We need a sleeve that joins a stainless steel tube to an alumina tube in the wall of a vacuum feedthrough, 400 a year.

Datum is the end of the steel tube's weld lip, 15.85 mm outside and 14.85 mm inside. The alumina tube starts 8.0 mm from there; it is 18.88 mm outside, before about 0.06 mm of coating on the diameter, and 15 mm inside. The next metal on the ceramic begins at 17.0 mm and is at 2.5 kV, while your sleeve is earthed. Keep at least 4 mm of ceramic bare between them, in air. A 12.7 mm conductor, also at 2.5 kV, runs through the middle in vacuum and needs 1 mm of clearance.

Both joints must stay helium tight through a hundred bakes at 450 °C. A hand may lean on either end of the assembly with 100 N sideways. The outer end is 41.4 mm from the datum. The inner end is 65 mm from it the other way, on the conductor, which hangs from the far end of the ceramic, so your sleeve carries that load too. We have no sheet-metal dies.

Kovar grows nearly like alumina, so it can be brazed to it. Towards the steel tube it is 0.53% short in the bake, so that weld belongs on a thin wall, far from the ceramic. The neck is 6 mm long with a 0.5 mm wall; bending fades over about √(7.7 × 0.5) = 2 mm. The load on the inner end bends it most, next to the bell, 65 + 6 = 71 mm away: 100 × 71 / 90 = 79 MPa. Annealed Kovar yields at about 270 MPa.

The bell overlaps the ceramic by 2.5 mm with a 0.55 mm wall. Its 19.0 mm seat leaves 0.03 mm a side for filler once the coats are on. Beyond the lap a hollow rim, 21.5 mm outside, stands clear of the ceramic. It holds the filler wire, even with the sleeve mouth down in the furnace. The sleeve ends at 12.4 mm, which leaves 4.6 mm of ceramic bare.

Without dies it is turned outside while solid, then bored. Nickel plating keeps the filler from attacking the Kovar.

CAD program (CadQuery, mm):

```python
"""Bell sleeve."""

import cadquery as cq

NECK_D = 15.85
NECK_BORE = 14.85
BREAK_SEAT_D = 19
BREAK_LAP = 2.5
NECK_L, CONE_L, BELL_D, BELL_R, SLEEVE_L = 6, 1.7, 20.1, 0.8, 12.4
RIM_D, RIM_Z, RIM_W, RIM_FLARE, RIM_R = 21.5, 11.1, 0.5, 0.8, 0.3
HOLLOW_D, RIM_MOUTH = 20.5, 19.3  # the rim stands clear of the ceramic and holds the filler wire
HOLLOW_Z = RIM_Z + RIM_W / 2
SLEEVE_LEDGE, LEDGE_CHAMFER = 8, 0.6
CUP_D = 19.8


def rims(piece, *places):
    """The round edges at the given (diameter, z)."""
    return piece.edges("%CIRCLE").filter(
        lambda edge: any(abs(2 * edge.radius() - d) + abs(edge.Center().z - z) < 0.001 for d, z in places)
    )


def half_section(*corners):
    """A polygon from (diameter, z), to revolve."""
    return cq.Workplane("XZ").polyline([(d / 2, z) for d, z in corners]).close()


sleeve = half_section(
    (NECK_BORE, 0), (NECK_D, 0), (NECK_D, NECK_L), (BELL_D, NECK_L + CONE_L),
    (BELL_D, RIM_Z - RIM_FLARE), (RIM_D, RIM_Z), (RIM_D, RIM_Z + RIM_W), (CUP_D, SLEEVE_L),
    (NECK_BORE, SLEEVE_L),
).revolve(360, (0, 0, 0), (0, 1, 0))
sleeve = rims(sleeve, (NECK_D, NECK_L), (BELL_D, NECK_L + CONE_L), (BELL_D, RIM_Z - RIM_FLARE)).fillet(BELL_R)
sleeve = rims(sleeve, (RIM_D, RIM_Z), (RIM_D, RIM_Z + RIM_W)).fillet(RIM_R)

hollow = half_section(
    (0, SLEEVE_LEDGE), (BREAK_SEAT_D, SLEEVE_LEDGE), (BREAK_SEAT_D, SLEEVE_LEDGE + BREAK_LAP),
    (HOLLOW_D, HOLLOW_Z), (RIM_MOUTH, SLEEVE_L), (0, SLEEVE_L),
).revolve(360, (0, 0, 0), (0, 1, 0))
sleeve = sleeve.cut(hollow)
sleeve = rims(sleeve, (HOLLOW_D, HOLLOW_Z)).fillet(RIM_R)
sleeve = rims(sleeve, (NECK_BORE, SLEEVE_LEDGE)).chamfer(LEDGE_CHAMFER)

result = sleeve
```
